On a drilling rig, the boom's post and the operator's arm turn about upright 80 mm pins. Each pin stands in two fixed plates with a 110 mm gap, and this part is the hub that turns between them. Two flanged bushes go into it from its ends; each is 95 mm outside, 45 mm long, with a 4.5 mm flange that runs on the plate. Grease arrives through the pin, half way up. Steel ears, 10 or 40 mm thick and cut to suit the hub, sit round it and turn with it; the tightest ends 105 mm from the axis. The worst side load is about 300 kN, at a slow 5 degrees a second. Sixty are needed a year.

The gap sets the length: 110 less two 4.5 mm flanges leaves 101, so I make the hub 100 long and keep 1 mm of end play. The bushes take 90 of that, and the 10 mm left between them is the grease room. Their pressure is 300000 / (80 x 90) = 42 MPa, which greased bronze carries at so slow a swing.

Outside I choose 150 mm. With a 95 mm bore that leaves a wall of 27.5, which is stiff, but doesn't keep the bore true when an ear is welded on: the welds can draw it in by about a tenth of a millimetre, as much as the whole press of the bushes. A ring turned to its final bore would have nothing left to cut. So I have it turned with a 92 mm bore, and bored to 95 H7 once the ears are on; the 1.5 mm of stock all round is far more than the welds move. The 150 mm also leaves 30 mm of ear beyond the hub at the tightest place.

It is a plain ring turned from S355, which welds well to the ears. All four edges have 1 mm chamfers. The boring takes away the two at the bore, and they are cut again at 95 mm to lead the bushes in. One size serves both the heavy post and the light arm.

CAD program (CadQuery, mm):

```python
"""King boss."""

import cadquery as cq

BUSH_WALL = 7.5
BORE_STOCK = 3  # on the diameter; bored out to 95 H7 once the ears are welded on
KING_GAP = 110


def sleeve(outer, inner, length, edge=1):
    """A turned ring with chamfered edges."""
    return (
        cq.Workplane("XY")
        .circle(outer / 2)
        .circle(inner / 2)
        .extrude(length)
        .edges("%CIRCLE")
        .chamfer(edge)
    )


result = sleeve(150, 80 + 2 * BUSH_WALL - BORE_STOCK, KING_GAP - 10)
```
